A surveyor carries a boat to the water by grips on its top, sometimes with wet gloves, and may hang the whole weight of 250 N on one of them. Design the grip; we use 240 a year.

- It stands on a flat surface on two feet, 96 mm between centres.
- Each foot sits in a round collar, 14 across and 9 high, with a 2 mm floor. The collars will be bored to suit.
- Under each foot there is a 4.5 mm hole through plate and collar. The foot can be reached only from below, and about 6 mm of screw is left above the collar's floor.
- Fingers need at least 25 mm under the grip.
- Salt water, sun, and knocks in the back of a car.

One bent rod does this with no joints: stainless 316, 8 mm across, bent twice on a 12 mm radius and polished. It stands salt and knocks without a coating that could chip.

For strength I take the worst case, all 250 N at the middle of a span that turns freely at its ends: 250 x 96 / 4 = 6,000 N mm. An 8 mm rod has a modulus of 50 mm³, so the stress is about 119 MPa, against a yield near 205. A 6 mm rod would see 283 MPa and bend.

Each foot is tapped M4, 10 mm deep, from its end, so the screws come from below and 2 mm of wall remains round the thread. The grip is 35 high over all. Standing on the collars' 2 mm floors, it leaves 29 mm under the bar and 88 mm between the legs.

The model, in CadQuery:

```python
"""Handle."""

import cadquery as cq

PITCH = {3: 0.5, 4: 0.7, 5: 0.8, 6: 1, 8: 1.25, 10: 1.5, 12: 1.5, 16: 1.5}  # M12 and M16 are the fine gland threads
CORE = {3: 2.5, 4: 3.3, 5: 4.2, 6: 5, 8: 6.8, 12: 10.5, 16: 14.5}
HANDLE_SPAN = 96
HANDLE_H = 35
HANDLE_D = 8
HANDLE_R = 12
HANDLE_TAP = 10


def drill_depth(d, thread):
    return thread + 2 * PITCH[d]


def tapped_hole(d, thread):
    """A blind tapped hole under z = 0, with its tap drill running on."""
    drill = cq.Workplane("XY").circle(CORE[d] / 2).extrude(-drill_depth(d, thread))
    return cq.Workplane("XY").circle(d / 2).extrude(-thread).union(drill)


y, top = HANDLE_SPAN / 2, HANDLE_H - HANDLE_D / 2
hole = tapped_hole(4, HANDLE_TAP).rotate((0, 0, 0), (1, 0, 0), 180)
path = (
    cq.Workplane("YZ")
    .moveTo(-y, 0)
    .lineTo(-y, top - HANDLE_R)
    .tangentArcPoint((-y + HANDLE_R, top), relative=False)
    .lineTo(y - HANDLE_R, top)
    .tangentArcPoint((y, top - HANDLE_R), relative=False)
    .lineTo(y, 0)
)
handle = (
    cq.Workplane("XY", origin=(0, -y, 0))
    .circle(HANDLE_D / 2)
    .sweep(path)
    .cut(hole.translate((0, -y, 0)))
    .cut(hole.translate((0, y, 0)))
)

result = handle
```
